Under the ceiling of an incubator chamber, this part makes a flat air space. The blower sends an estimated 170 L/min into it, and the air must leave only at left and right, to fall behind two side ducts.

Datum: chamber centre line for x, cabinet front for y, ceiling for depth. Two posts at x = 35, y = 255 and 365 mm have shoulders at 60.1 mm depth and M4 threads below. The blower housing's flat floor is at the same depth; its 58 mm collar, with an O-ring 60 mm across, passes down at x = 125, y = 310, and a 110 mm filter hangs on it. The side ducts are upright sheets with inner faces at x = ±237, from y = 6 to 486, and top edges at 62 mm depth. They stand loose and must not tip inward. They go in after this part and come out before it, foot first.

The part comes out by hand through a door opening 485 mm wide. It meets humid air at 37 °C and ethanol. Plan for 3,000 a year.

What is asked is a tray, closed at front and back and open at the sides. It is laser-cut from 1 mm stainless 304, folded and electropolished, since it hangs in humid air and is wiped.

The front and rear edges turn up and end 1.5 mm under the ceiling, so nearly all the air goes sideways. The side edges turn down 16 mm, 0.5 mm inside the side ducts' faces, and keep those ducts from tipping inward.

Both posts stand at x = 35, so the tray reaches 271 mm out to the left of them and would droop under its 2.2 kg. Four ears, each 25 mm long, therefore lie over the side ducts' top edges with 0.9 mm of play. Between the ears the way down stays open. Over the ears the tray is 482 mm wide, which still passes the 485 mm door opening.

The 61 mm hole clears the blower's collar and its O-ring, and two 4.5 mm holes go over the posts.

CAD program (CadQuery, mm):

```python
"""Top duct. Its four ears lie over the side ducts, so that it cannot droop.

Here y = 0 lies 246 mm behind the cabinet front, and z = 0 is the upper face of the tray's floor, 60.1 mm under the ceiling; z points up.
"""

import cadquery as cq

PLATE = 2
CLEAR = 4.5
ROOM_H = 681
ROOM_Z = 452.5
LINER = 1
CEILING = ROOM_Z + ROOM_H / 2
FAN_X = 125
FAN_Y = 310
SQUEEZED = 2.1
PLATE_Z = CEILING - SQUEEZED - PLATE
PORTS_X = 35
POSTS = [(PORTS_X, 255), (PORTS_X, 365)]
SCROLL_H = 56
DUCT_Z = PLATE_Z - SCROLL_H
DUCT_X = 237
DUCT_Y = 246
DUCT_D = 480


def about(centre, spots):
    return [(centre[0] + x, centre[1] + y) for x, y in spots]


def holes(diameter, spots, reach=5):
    return cq.Workplane("XY").pushPoints(spots).circle(diameter / 2).extrude(reach, both=True)


def folded(plane, half_width, outside, end, wall, length):
    """Bent sheet, centred on the plane: its web starts at outside, its two legs reach to end."""
    radius = 2 * wall
    inner = half_width - wall
    side = 1 if end > outside else -1
    bend = outside + side * radius
    return (
        cq.Workplane(plane)
        .moveTo(-half_width, end)
        .lineTo(-half_width, bend)
        .tangentArcPoint((radius, -side * radius))
        .lineTo(half_width - radius, outside)
        .tangentArcPoint((radius, side * radius))
        .lineTo(half_width, end)
        .lineTo(inner, end)
        .lineTo(inner, bend)
        .tangentArcPoint((-wall, -side * wall))
        .lineTo(radius - half_width, outside + side * wall)
        .tangentArcPoint((-wall, side * wall))
        .lineTo(-inner, end)
        .close()
        .extrude(length / 2, both=True)
    )


x, half, high = DUCT_X - 0.5, DUCT_D / 2 - 12, CEILING - 1.5 - DUCT_Z

duct = folded("XZ", x, 0, -16, LINER, 2 * half - 60)
duct = duct.union(folded("YZ", half, -LINER, high, LINER, 2 * x - 6))
for y in (3 - half, half - 28):
    ear = cq.Workplane("XY", origin=(0, y, -LINER)).box(2 * x + 9, 25, LINER, centered=(True, False, False))
    duct = duct.union(ear)
duct = duct.cut(holes(61, [(FAN_X, FAN_Y - DUCT_Y)]))
duct = duct.cut(holes(CLEAR, about((0, -DUCT_Y), POSTS)))

result = duct
```
